Between the fixed deck of a chocolate spinning machine and the vibrating head above it there is a 30 mm gap, through which fingers could reach a running chain. Two of these parts together fence the deck's central opening, 224 x 280 mm. Inside the fence hangs a plate fixed to the head, 216 mm wide at 8 mm below the head and narrower further down. Outside it, four rubber mounts of 50 mm diameter stand at 135 and 190 mm from the centre. The head shakes by about 0.12 mm and must never touch the fence, yet no gap above it may exceed 8 mm. It carries no load. The yearly need is 40.

A height of 22 mm leaves 8 mm under the head: the most that is allowed, and far more than the shake. I make the part as an L from 1.52 mm DC01 strip, laser cut, with a single bend of 2 mm inside radius. One closed ring would need three bends more and a joint that meets exactly. Two equal Ls, one turned half round, make the whole fence of 236 x 292 mm, with 0.3 mm of play where they meet.

At that size the strip stands 4.5 mm outside the opening's edge, which gives the weld some deck to sit on. It also keeps 8 mm from the hanging plate on each side, and passes well inside the mounts.

The model, in build123d:

```python
"""Chain guard. Two of them fence the hole in the deck.

Drawn on its side: y is the height, and the deck lies at y = -11. The origin is on the outer face, at the free end of the shorter leg."""

from math import cos, radians, sin
from build123d import *

GUARD_SIZE, GUARD_H, GUARD_SHEET, GUARD_R = (236, 292), 22, 1.52, 2    # chain guard in the gap under the head
CORNER_GAP = 0.3


def bent_section(legs, thickness, radius):
    """The section of a bent strip in the XZ plane. legs: straight, angle, straight ...; it starts along +x with its underside on z = 0."""
    at, heading, under, over = Vector(0, 0, 0), 0, [], []

    def up(angle):
        return Vector(-sin(radians(angle)), 0, cos(radians(angle)))

    for k, step in enumerate(legs):
        if k % 2 == 0:
            to = at + up(heading - 90) * step
            under.append(Edge.make_line(at, to))
            over.append(Edge.make_line(at + up(heading) * thickness, to + up(heading) * thickness))
        else:
            reach = radius + thickness if step > 0 else -radius
            centre, turns = at + up(heading) * reach, (heading, heading + step / 2, heading + step)
            under.append(Edge.make_three_point_arc(*(centre - up(a) * reach for a in turns)))
            over.append(Edge.make_three_point_arc(*(centre - up(a) * (reach - thickness) for a in turns)))
            heading += step
            to = centre - up(heading) * reach
        at = to
    ends = [Edge.make_line((0, 0, 0), (0, 0, thickness)), Edge.make_line(at, at + up(heading) * thickness)]
    return Face(Wire(under + over + ends))


GUARD_GAP = GUARD_SHEET + CORNER_GAP
GUARD_LEGS = [GUARD_SIZE[0] - GUARD_GAP - GUARD_R - GUARD_SHEET, 90, GUARD_SIZE[1] - GUARD_R - GUARD_SHEET]

with BuildPart() as part:
    extrude(bent_section(GUARD_LEGS, GUARD_SHEET, GUARD_R), GUARD_H / 2, both=True)

result = part.part
```
